This is one half of an oil-tight gear housing on a drone's engine; from the input shaft's axis, the idler lies at 97.5 mm and the output at 202.5 mm in a straight line upward, with gears 81, 126 and 96 mm over their tips and 34 mm wide, centred on the joint face; seen from outside this half, the input turns anticlockwise. Each shaft end runs in a 62 × 16 mm roller bearing whose outer face is 35 mm from the joint, only the output shaft comes through, in a 40 × 52 × 7 seal, and the other half offers M6 threads and two 6 mm dowels, 238 mm apart. At 268 N·m of input the idler's bearing takes 7.1 kN; two tie rods hold the housing by M8 screws at 181 mm and ±68 mm, engine oil must be sprayed at both meshes and drained under the input, and 20 are needed a year.

All three bearing seats must be true to each other, so I bore them in one set-up with the joint face. At 20 a year milling from 6061 plate needs no casting tool.

The outline follows the gears like a belt. The rooms leave 3 mm or more round the tips and 2 mm beside the faces. The wall is 26 mm high, and a 40 mm pad over the shafts houses the bearings, with 7 mm of metal round each seat and a 4 mm floor where no shaft comes through.

The seats are 0.06 mm tight. Aluminium outgrows steel, so that grip is gone after about 80 K of warming, and the oil must stay below 100 °C.

Nine screws close the joint. One dowel has a round hole and the other an 8 mm slot that points at the first, so their distance may vary. The rim holds two oil jets, drain, breather and the tie rods' threads.

The model, in FreeCAD:

```python
"""Splitter cover, with the input shaft's axis at the origin and x up in the aircraft. Two jets spray engine oil on the idler just before it meets each neighbour; the oil is scavenged from under the input gear and carries off the heat."""

import math
import FreeCAD as App
import Part
from FreeCAD import Vector


def sin(angle):
    return math.sin(math.radians(angle))


def cos(angle):
    return math.cos(math.radians(angle))


Z = Vector(0, 0, 1)
PITCH = {3: 0.5, 4: 0.7, 5: 0.8, 6: 1, 8: 1.25, 10: 1.5}
CLEARANCE = {3: 3.4, 4: 4.5, 5: 5.5, 6: 6.6, 8: 9, 10: 11}
LEAD_IN = 0.5
CUP_FIT = 0.06
PLAY = 0.05
MODULE = 3
TEETH = (25, 40, 30)
CENTRES = (0, MODULE * (TEETH[0] + TEETH[1]) / 2, MODULE * (TEETH[0] + 2 * TEETH[1] + TEETH[2]) / 2)
HALF_ROOM, HALF_WALL, HALF_SEAT, HALF_PAD, HALF_BOSS = 19, 26, 35, 40, 44  # levels from the joint face
HALF_OUTLINE = (62, 80, 64)
HALF_ROOMS = (44, 66, 51)
PAD_R = 38
BOSS_D = 70
HALF_BOLTS = [(-53, 0), *[(x, j * y) for x, y in ((30, 54), (CENTRES[1], 73), (165, 60), (243, 41)) for j in (1, -1)]]
HALF_DOWELS, BREATHER_ANGLE, JET_ASIDE = [(-12, 52), (200, -57)], 70, 32
DOWEL_D = 6
DOWEL_DEPTH = 12
DOWEL_SLOT = 8
END_FLOAT = 0.2
DRAIN_ANGLE = 215
PORT_Z = 11
JET_THREAD = 8
ROLLER = (30, 62, 16)
HUB_SEAL = (40, 52, 7)  # DIN 3760
LINK_ASIDE = 72
LINK_TAP = 13


def belt_round(circles):
    """The outline that a belt takes round circles (x, y, radius), which are listed anticlockwise."""
    spans = []
    for (x0, y0, r0), (x1, y1, r1) in zip(circles, circles[1:] + circles[:1]):
        normal = math.degrees(math.atan2(y1 - y0, x1 - x0) - math.acos((r0 - r1) / math.hypot(x1 - x0, y1 - y0)))
        out = Vector(cos(normal), sin(normal), 0)
        spans.append((normal, Vector(x0, y0, 0) + out * r0, Vector(x1, y1, 0) + out * r1))
    edges = []
    for (x, y, r), (before, _, arrive), (after, leave, reach) in zip(circles, spans[-1:] + spans, spans):
        middle = before + (after - before) % 360 / 2
        edges.append(Part.Arc(arrive, Vector(x + r * cos(middle), y + r * sin(middle), 0), leave).toShape())
        edges.append(Part.LineSegment(leave, reach).toShape())
    return Part.Face(Part.Wire(edges))


def drill(part, places, d, depth):
    """Holes that go down from each place."""
    return part.cut([Part.makeCylinder(d / 2, depth, point, -out) for point, out in places])


def lead_in(part, places, d, width=LEAD_IN):
    """A 30 degree chamfer in the mouth of each bore."""
    height = width * cos(30) / sin(30)
    return part.cut([Part.makeCone(d / 2 + width, d / 2, height, point, -out) for point, out in places])


def tap(part, places, d, depth):
    """Blind threads, with the tap drill three pitches deeper."""
    part = drill(part, places, d, depth)
    return drill(part, places, round(d - PITCH[d], 1), depth + 3 * PITCH[d])


def on(z, points, up=True):
    return [(Vector(x, y, z), Z if up else -Z) for x, y in points]


def half_outline():
    circles = [(x, 0, r) for x, r in zip(CENTRES, HALF_OUTLINE)]
    return belt_round(circles + [circles[1]])


def half_pad(input_r):
    return belt_round([(0, 0, input_r), (CENTRES[2], 0, PAD_R)])


def splitter_half(input_r, open_shafts):
    """The joint face is z = 0. Each shaft has a bearing seat; those that come through have a boss for a seal."""
    through = [(CENTRES[k], 0) for k in open_shafts]
    part = half_outline().extrude(Z * HALF_WALL)
    part = part.fuse(half_pad(input_r).extrude(Z * HALF_PAD))
    for x, y in through:
        part = part.fuse(Part.makeCylinder((BOSS_D - PLAY) / 2, HALF_BOSS, Vector(x, y, 0)))
    part = part.removeSplitter()
    for x, room in zip(CENTRES, HALF_ROOMS):
        for d, depth in ((2 * room, HALF_ROOM), (ROLLER[1] - CUP_FIT, HALF_SEAT + END_FLOAT), (HUB_SEAL[1], HALF_SEAT + 1)):
            part = drill(part, on(0, [(x, 0)], up=False), d, depth)
    part = drill(part, on(HALF_BOSS, through), HUB_SEAL[1], HALF_BOSS)
    part = lead_in(part, on(HALF_ROOM, [(x, 0) for x in CENTRES], up=False), ROLLER[1] - CUP_FIT)
    return lead_in(part, on(HALF_BOSS, through), HUB_SEAL[1])


def rim_port(k, angle, aside=0):
    """A port in the cover's rim, square to its outline round gear k."""
    out = Vector(cos(angle), sin(angle), 0)
    return Vector(CENTRES[k], 0, PORT_Z) + out * HALF_OUTLINE[k] + out.cross(Z) * aside, out


DRAIN, VENT = rim_port(0, DRAIN_ANGLE), rim_port(2, BREATHER_ANGLE)
SPLITTER_JETS = [rim_port(1, turn + math.degrees(math.acos((HALF_OUTLINE[1] - HALF_OUTLINE[k]) / abs(CENTRES[k] - CENTRES[1]))), JET_ASIDE) for k, turn in ((0, 180), (2, 0))]
RIM_PORTS = [(DRAIN, 12, 20), (VENT, 12, 15), *[(place, JET_THREAD, 26) for place in SPLITTER_JETS]]  # place, thread, depth
FLANK_ANGLE = math.degrees(math.acos((HALF_OUTLINE[1] - HALF_OUTLINE[2]) / (CENTRES[2] - CENTRES[1])))
LINK_SEATS = [rim_port(1, j * FLANK_ANGLE, j * LINK_ASIDE) for j in (1, -1)]


def dowel_slot():
    """The first dowel centres the cover. The second only clocks it, in a slot that points at the first."""
    (x0, y0), (x1, y1) = HALF_DOWELS
    angle = math.degrees(math.atan2(y1 - y0, x1 - x0))
    reach = (DOWEL_SLOT - DOWEL_D) / 2
    return belt_round([(x1 + j * reach * cos(angle), y1 + j * reach * sin(angle), DOWEL_D / 2) for j in (-1, 1)])


part = splitter_half(PAD_R, (2,))
part = drill(part, on(HALF_WALL, HALF_BOLTS), CLEARANCE[6], HALF_WALL)
part = drill(part, on(0, HALF_DOWELS[:1], up=False), DOWEL_D, DOWEL_DEPTH)
part = part.cut(dowel_slot().extrude(Z * DOWEL_DEPTH))
for place, d, depth in RIM_PORTS:
    part = drill(part, [place], d, depth)
part = tap(part, LINK_SEATS, 8, LINK_TAP)

result = part.removeSplitter()
Part.show(result)
```
